Please design the piece that holds seven contacts in the back of a car connector's nose and contains the potting over their crimps. z runs rearward from the rim; y points to the nose's flat.

The nose's neck ends at z = 48. At its root, z = 40, it has radius 25.9, flat at y = 18.9, corner radius 5; 1° of draft takes 0.14 mm off each by the end. Contact collars end flush with it.

- Power, at (0, 0), (±16, 0), (±8, -13.9): collar 11, barrel 4.2.
- Signal, at (±8, 11.2): collar 7.5, barrel 2.8.

Barrels end at z = 57. A 3 mm resistor stands on the one at (-8, 11.2), and its lead returns to the centre barrel. Resin must also reach the nose's hollow back.

Screws of 2.9 mm enter the nose at (0, -22) and (±18, 12). A handle rib with a 26.1 mm radius bears forward of z = 46.5 and must stop this piece under a 100 N pull. Mains voltage; 30,000 a year.

Holding the contacts and containing the resin can be one moulding: a plate with a cup behind it. Glass-filled, flame-retardant PA6 is stiff enough for a thin plate under the contacts' push.

The floor is 2.5 mm thick. Each hole is 2 mm wider than its barrel, so the crimped barrels pass while the collars are caught; a power collar keeps 2.4 mm of support round its hole. Only the centre one's is broken, by a 3.8 mm slot that joins it to the resistor's hole for the lead.

Three 6 mm holes let resin run through into the nose. The cup's wall rises to z = 62, so the resin can stand 5 mm over the barrels' ends.

At the front, a skirt reaches 1.5 mm over the neck and centres the piece, with 0.1 mm of play all round. It stands 2 mm outside the outline of the neck's root, which gives the handle's rib 1.8 mm to bear on. All walls draft along z, so the tool needs no slides.

The model, in FreeCAD:

```python
"""Retainer."""

import math

import FreeCAD as App
import Part
from FreeCAD import Vector

WELL_R = 25.9
WELL_FLAT = 18.9
POWER_WAYS = {"PE": (0, 0), "N": (16, 0), "L1": (-16, 0), "L3": (8, -13.9), "L2": (-8, -13.9)}
SIGNAL_WAYS = {"CP": (8, 11.2), "PP": (-8, 11.2)}
POWER = dict(tube=13.8, pin=6, grip=5.7, relief=6.4, fingers=8, ring=7, collar=11, barrel=4.2, wire=2.4, mouth=13, slit=0.8)
SIGNAL = dict(tube=9.3, pin=3, grip=2.8, relief=3.3, fingers=4.3, ring=3, collar=7.5, barrel=2.8, wire=1.2, mouth=18, slit=0.5)
WAYS = [(POWER, list(POWER_WAYS.values())), (SIGNAL, list(SIGNAL_WAYS.values()))]
RETAINER_Z = 48
RETAINER_T = 2.5
CUP_END = 62
NOSE_SCREWS = [(0, -22), (18, 12), (-18, 12)]
SKIRT_Z, POUR_HOLES, POUR_D = RETAINER_Z - 1.5, [(0, 13.5), (17, -11), (-17, -11)], 6
RESISTOR_D = 3


def dee(grow, z):
    """The neck's outline with its keying flat, grown all round."""
    radius = WELL_R + grow
    flat = WELL_FLAT + grow
    corner = 5 + grow
    # centre of the right corner's arc, and its direction from the neck's axis
    cy = flat - corner
    cx = math.sqrt((radius - corner) ** 2 - cy ** 2)
    angle = math.atan2(cy, cx)
    middle = (angle + math.pi / 2) / 2

    mx, my = cx + corner * math.cos(middle), cy + corner * math.sin(middle)
    ex, ey = radius * math.cos(angle), radius * math.sin(angle)
    edges = [
        Part.LineSegment(Vector(-cx, flat, z), Vector(cx, flat, z)).toShape(),
        Part.Arc(Vector(cx, flat, z), Vector(mx, my, z), Vector(ex, ey, z)).toShape(),
        Part.Arc(Vector(ex, ey, z), Vector(0, -radius, z), Vector(-ex, ey, z)).toShape(),
        Part.Arc(Vector(-ex, ey, z), Vector(-mx, my, z), Vector(-cx, flat, z)).toShape(),
    ]
    return Part.Wire(edges)


def dee_prism(grow, z0, z1, taper):
    shrink = abs(z1 - z0) * math.tan(math.radians(taper))
    return Part.makeLoft([dee(grow, z0), dee(grow - shrink, z1)], True, True)


def hole(point, radius):
    return Part.makeCylinder(radius, RETAINER_T, Vector(point[0], point[1], RETAINER_Z))


floor = RETAINER_Z + RETAINER_T
retainer = dee_prism(2, SKIRT_Z, floor, 1)
retainer = retainer.cut(dee_prism(0, SKIRT_Z, RETAINER_Z, 1))
retainer = retainer.fuse(dee_prism(1.1, floor, CUP_END, 1))
retainer = retainer.cut(dee_prism(-0.6, CUP_END, floor, 1))

holes = []
for points, d in ((NOSE_SCREWS, 3.2), (POUR_HOLES, POUR_D)):
    holes += [hole(point, d / 2) for point in points]
for way, points in WAYS:  # the holes pass over the crimped barrels and the coding resistor, the slot over its lead
    holes += [hole(point, way["barrel"] / 2 + 1) for point in points]

# the slot runs from the PE hole to the PP hole, which take in its ends
px, py = SIGNAL_WAYS["PP"]
slot_w = RESISTOR_D + 0.8
slot = Part.makeBox(math.hypot(px, py), slot_w, RETAINER_T, Vector(0, -slot_w / 2, RETAINER_Z))
slot.rotate(Vector(0, 0, 0), Vector(0, 0, 1), math.degrees(math.atan2(py, px)))

retainer = retainer.cut(holes[0].multiFuse(holes[1:] + [slot]))

result = retainer.removeSplitter()
Part.show(result)
```
